Under each pair of doors in a machine guard runs a sill. It ties two corner posts together, closes the gap to the table and carries the doors' lower stops.

Datum: middle of the sill's length, on the table's top.

- The posts' facing sides are 1320 mm apart. One M8 screw comes through each post, 20 mm above the table, and reaches 15 mm past its face.
- The table has M8 threads at -560, 0 and 560 mm, in line with the post screws.
- The doors' lower edge passes 43 mm above the table.
- Two stops sit on the inner face at ±60 mm, 20 mm up. Each has one M5 screw and an 8 mm wide tenon, 3 mm high, that keeps it from turning.
- A person leaning on a shut door puts about 500 N on a stop.
- Dusty; no screw head may stand proud.
- 20 a year.

A slotted 40 x 40 mm profile in 6063 already has most of what is asked. Its height leaves 3 mm under the doors, its 8.2 mm slot takes the stops' tenons, and its core lies 20 mm up, in line with the post screws. So the sill is sawn to 1320 mm, drilled and tapped in a jig, and powder coated.

Each end of the core is tapped M8, 24 mm deep, for the 15 mm that the screw reaches in. Three 9 mm holes run down through the bar to the table's threads. They are opened to 14 mm through the slot's lips, so the screw heads sink to the slot's floor and stay below the surface.

The stops' M5 threads are cut from the inner slot's floor into the core. A door pushes its stop away from the sill, and a slot nut would then hang on the 3 mm lips; the thread holds in the thicker core.

The part in CadQuery (millimetres):

```python
"""Sill. It runs along z, with y up and the inner face at -x. The origin is the middle of the bar, 20 mm above the brief's datum."""

import cadquery as cq

CLEAR = {8: 9}  # ISO 273 medium
SIDES = (-1, 1)

CELL_L = 1400
BAR, SLOT, SLOT_LIP, SLOT_ROOM, SLOT_DEPTH, SLOT_FLOOR, BAR_CORE, BAR_R, BAR_VOID = 40, 8.2, 3, 20, 10, 15, 6.8, 3, 5  # 40 series, slot 8
LONG_BAR = CELL_L - 2 * BAR
DOOR_STOP_X = 60
SILL_SCREWS_X = (-560, 0, 560)

# Bar with a slot in each side, a void in each corner and a core bore
slot_half = [
    (SLOT / 2, 0),
    (SLOT / 2, SLOT_LIP),
    (SLOT_ROOM / 2, SLOT_LIP),
    (SLOT_ROOM / 2, SLOT_DEPTH - (SLOT_ROOM - SLOT_FLOOR) / 2),
    (SLOT_FLOOR / 2, SLOT_DEPTH),
]
slot_points = [(-u, v - BAR / 2) for u, v in slot_half] + [(u, v - BAR / 2) for u, v in slot_half[::-1]]
slot = cq.Workplane("XY").polyline(slot_points).close().extrude(LONG_BAR / 2, both=True)
voids = (
    cq.Workplane("XY")
    .rarray(BAR - 2 * BAR_VOID, BAR - 2 * BAR_VOID, 2, 2)
    .rect(BAR_VOID, BAR_VOID)
    .extrude(LONG_BAR / 2, both=True)
)
core = cq.Workplane("XY").circle(BAR_CORE / 2).extrude(LONG_BAR / 2, both=True)

profile = cq.Workplane("XY").box(BAR, BAR, LONG_BAR).edges("|Z").fillet(BAR_R)
for angle in (0, 90, 180, 270):
    profile = profile.cut(slot.rotate((0, 0, 0), (0, 0, 1), angle))
profile = profile.cut(voids).cut(core)

# A thread stands at its major diameter.
# M8 in both ends of the core
for plane, z in (("XY", LONG_BAR / 2), ("YX", -LONG_BAR / 2)):
    profile = (
        profile.copyWorkplane(cq.Workplane(plane, origin=(0, 0, z)))
        .pushPoints([(0, 0)])
        .hole(8, 24)
    )

# For M8 screws whose heads sink to the slot's floor
profile = (
    profile.copyWorkplane(cq.Workplane("ZX", origin=(0, BAR / 2, 0)))
    .pushPoints([(z, 0) for z in SILL_SCREWS_X])
    .cboreHole(CLEAR[8], 14, SLOT_LIP + 1, BAR)
)

# M5 from a slot's floor into the core, for the door stops
profile = (
    profile.copyWorkplane(cq.Workplane("ZY", origin=(-BAR / 2, 0, 0)))
    .pushPoints([(s * DOOR_STOP_X, 0) for s in SIDES])
    .hole(5, BAR / 2 - 0.5)
)

result = profile
```
